- Covers a robot's battery, holds its front end down, and carries a tray of electronics.
- Datum: top of the base plate, on the robot's centre line, midway between the drive wheels; y rearward, z up.
- Battery: 136 wide, 88 high, y -58 to 166. It slides out rearward. A foam pad, 10 thick when free, must be squeezed to 7 on its front end.
- Threads M4 in the base plate at (±80, -48) and (±80, 62).
- Moulded wheel guards stand on the base plate from x ±72 outward behind y 80, and from x ±88 outward ahead of it.
- The tray: 142.6 wide inside, y -62 to 248, lying at z 96.5. Its open slots slide onto M4 press-in studs on both sides, at y -36, z 85 and y 214, z 71; the studs need 4 mm holes.
- The tray weighs under 3 kg. Air may be damp.
- Quantity: 1,500 a year.

The battery must leave rearward while the tray stays up, so the cover is a tunnel, open at both ends. Bent sheet gives it at this volume without a tool.

I use 1.5 mm S235, laser-cut, bent and zinc-plated. Inside it is 139 mm wide, with 1.5 mm of play each side of the battery, and 95 mm high: 88 for the battery and 7 for the squeezed pad. The outside is then 142 mm wide, which leaves the tray 0.3 mm each side, and its top is at 96.5 mm.

The tunnel is 310 mm long, to support the whole tray. Feet turned outward take the four screws, but stop at y 76, ahead of the wheel guards. Behind that the walls end 6 mm above the plate, and the deep section carries the light tray as an overhang. Four 4 mm holes in the walls take the studs.

The part in build123d (millimetres):

```python
"""Battery cover. Behind its feet the walls end just above the base plate, between the wheel guards."""

import math
from build123d import *

def tan(degrees):
    return math.tan(math.radians(degrees))


CLEAR = {3: 3.4, 4: 4.5, 5: 5.5, 6: 6.6}  # clearance holes, ISO 273 medium
BASE_Z = (34, 39)
BATTERY = (136, 224, 88)
BATTERY_PAD = (100, 40, 7)  # under the cover's front end; 10 thick when free
COVER_T, COVER_PLAY, COVER_Y = 1.5, 1.5, (-62, 248)  # battery cover: a tunnel that carries the tray
COVER_FOOT, COVER_FOOT_END, COVER_SCREWS = 18, 76, [(x, y) for x in (-80, 80) for y in (-48, 62)]
COVER_Z = BASE_Z[1] + BATTERY[2] + BATTERY_PAD[2]
TRAY_STUDS = [(-36, 124), (214, 110)]
TRAY_STUD = (4, 10, 4)  # self-clinching stud: thread, length and hole


def upright(y):
    """The plane at y with x across and z up; its normal is -y."""
    return Plane.XZ.offset(-y)


def outline(plane, points, radius=0):
    """A polygon; radius is one for all corners or one for each."""
    face = Face(Wire.make_polygon([(u, v, 0) for u, v in points]))
    radii = radius if isinstance(radius, (list, tuple)) else [radius] * len(points)
    for (u, v), r in zip(points, radii):
        if r:
            face = face.fillet_2d(r, [face.vertices().sort_by_distance((u, v, 0))[0]])
    return plane * (face if face.normal_at().Z > 0 else -face)


def block(x, y, z):
    return Solid.make_box(x[1] - x[0], y[1] - y[0], z[1] - z[0], Plane((x[0], y[0], z[0])))


def peg(start, way, length, d, draft=0.0):
    """A round boss or pin of diameter d at its start; a positive draft widens it."""
    plane = Plane(start, z_dir=way)
    return Solid.make_cone(d / 2, d / 2 + length * tan(draft), length, plane) if draft else Solid.make_cylinder(d / 2, length, plane)


def shifted(points, t):
    """An open polyline moved by t to its left, with mitred corners."""
    ways = [(Vector(*b) - Vector(*a)).normalized() for a, b in zip(points, points[1:])]
    lefts = [Vector(-w.Y, w.X) for w in ways]
    moves = [(p + q) / (1 + p.dot(q)) for p, q in zip([lefts[0], *lefts], [*lefts, lefts[-1]])]
    return [(u + t * m.X, v + t * m.Y) for (u, v), m in zip(points, moves)]


def folded(plane, points, t, r):
    """The section of a bent sheet: points run along one face, and the metal lies to their left."""
    turns = [(Vector(*b) - Vector(*a)).cross(Vector(*c) - Vector(*b)).Z > 0 for a, b, c in zip(points, points[1:], points[2:])]
    near, far = [0, *(r + t * left for left in turns), 0], [0, *(r + t * (not left) for left in turns), 0]
    return outline(plane, [*points, *reversed(shifted(points, t))], near + far[::-1])


CUT = Mode.SUBTRACT


def pair(x):
    return (-x, x)


def bores(points, way, length, d, draft=0.0):
    """Cuts round holes into the part that is being built."""
    add([peg(p, way, length, d, draft) for p in points], mode=CUT)


x, t, height, (front, back) = BATTERY[0] / 2 + COVER_PLAY, COVER_T, COVER_Z - BASE_Z[1], COVER_Y
with BuildPart() as part:
    extrude(folded(upright(front), [(-x - COVER_FOOT, 0), (-x, 0), (-x, height), (x, height), (x, 0), (x + COVER_FOOT, 0)], t, t), amount=back - front, dir=(0, 1, 0))
    add(block(pair(2 * x), (COVER_FOOT_END, back), (0, 4 * t)), mode=CUT)
    bores([(u, v, 0) for u, v in COVER_SCREWS], (0, 0, 1), t, CLEAR[4])
    bores([(-2 * x, y, z - BASE_Z[1]) for y, z in TRAY_STUDS], (1, 0, 0), 4 * x, TRAY_STUD[2])

result = part.part
```
